Each foot of a walking toy hangs on two pivots of the same kind: one for the leg lever, one for a levelling bar.

- The pin stands in two plastic walls, each 1.6 mm thick, with outer faces 22 mm apart and 2.97 mm holes.
- At the bar, two ribs 1.3 mm thick with the same holes stand 5.6 mm to each side of the middle.
- Between the walls turns either a plastic hub 18 mm long or a steel eye 2 mm thick, both with 3.1 mm bores, through 8 degrees each way about once a second.
- It goes in from one side by hand press, must stop at the right depth, and must neither turn in the walls nor work out.
- Nothing may stick out of the far wall.
- A child may pull across it with 70 N.
- 400,000 a year.

The bores call for a 3 mm pin, which leaves 0.1 mm to run in and sits tight in the 2.97 mm walls. Strength isn't the issue: even if the ribs gave no support and the narrow eye stood midway in the 20.4 mm between the walls' centres, 70 N gives 70 × 20.4/4/2.65 = 135 MPa in bending. Plain C10C steel is therefore enough, without hardening.

At 400,000 a year the pin is cold headed from wire, with no turning. Its head, 5 mm across and 1 mm thick, stops it against the near wall, so the operator presses until it seats. The shank is 22 mm long and ends flush with the far wall. A 0.3 mm chamfer on its end finds the holes and the bore between them. The shank is drawn plain, without a knurl, so only its 0.03 mm press in the two walls holds it. In ABS of about 2,200 MPa that gives 0.03/3 × 2,200/1.35 = 16 MPa round the pin. Over 1.2 mm of each wall, leaving out the hole's mouth, and with friction of 0.2, it grips with 16 × π × 3 × 2.4 × 0.2 = 72 N, or 109 N mm. If creep leaves a third, that is 24 N against working out and 36 N mm against turning, while even a 70 N pull drags the pin round with only 70 × 0.2 × 1.5 = 21 N mm. That is at nominal size, though: a moulded hole can easily be 0.03 mm too wide, and then nothing grips. So the pin as drawn doesn't surely stay put, and a straight knurl must be rolled under its head, 1.5 mm long and 3.1 mm across. It goes in last and bites only in the near wall, clear of the hub and the eye. Then the hub or eye turns on the pin and the pin stays still.

CAD program (CadQuery, mm):

```python
"""Ankle pin."""

import cadquery as cq

SHAFT_D = 3
ANKLE_HEAD = (5, 1)
BLOCK_W = 22


def pin_profile(start, *steps):
    """A stepped pin, chamfered at both ends. Each step is a diameter and the height at which it ends."""
    c, (first, _), (last, end) = 0.3, steps[0], steps[-1]
    shoulders = [(d / 2, z) for (a, z), (b, _) in zip(steps, steps[1:]) for d in (a, b)]
    return [(0, start), (first / 2 - c, start), (first / 2, start + c), *shoulders, (last / 2, end - c), (last / 2 - c, end), (0, end)]


ANKLE_PIN = pin_profile(-BLOCK_W / 2, (SHAFT_D, BLOCK_W / 2), (ANKLE_HEAD[0], BLOCK_W / 2 + ANKLE_HEAD[1]))

result = cq.Workplane("XZ").polyline(ANKLE_PIN).close().revolve(360, (0, 0), (0, 1))
```
